A sheet cover 2 mm thick sits over a gear train on a flat steel plate, and one of its side walls needs holding at the bottom so that it doesn't rattle or spring out. This part stands on the plate, close behind the wall, and takes one M5 × 8 screw from outside, 13 mm above the plate. The wall must lie flat against it. Someone may tug at the cover with 100 N at the screw. The cover comes off for service, so the screw has to hold repeatedly. With two to a machine, the yearly number is 600.

An upright tab welded to the plate keeps the fixing off the cover, which then lifts away with no loose nuts behind it. I cut it from 5 mm S235 plate.

The thickness comes from the screw: 8 mm less the 2 mm wall leaves 6 mm, so an M5 thread is engaged over the full 5 mm. The tab is 20 mm wide and 22 mm high, with 9 mm above the screw's centre, and 4 mm radii on its upper corners, where fingers reach during service. A 100 N tug at 13 mm gives 1.3 N m at the foot, and with a section modulus of 83 mm³ about 16 N/mm².

The part in CadQuery (millimetres):

```python
"""Cover tab. It stands on the plate's upper face, which is at z = 617 here, not at 0."""

import cadquery as cq

MEDIUM = 6
LIGHT = 5
TOP_Z = 611
TOP_FACE = TOP_Z + MEDIUM
CASE_SIDE_SCREWS = [(290, 630), (447, 630)]

screw_z = CASE_SIDE_SCREWS[0][1]

tab = (
    cq.Workplane("XY", origin=(0, 0, TOP_FACE))
    .box(20, LIGHT, screw_z + 9 - TOP_FACE, centered=(True, True, False))
    .edges("|Y and >Z")
    .fillet(4)
    .faces("<Y")
    .workplane(origin=(0, 0, screw_z))
    .hole(5)
)

result = tab
```
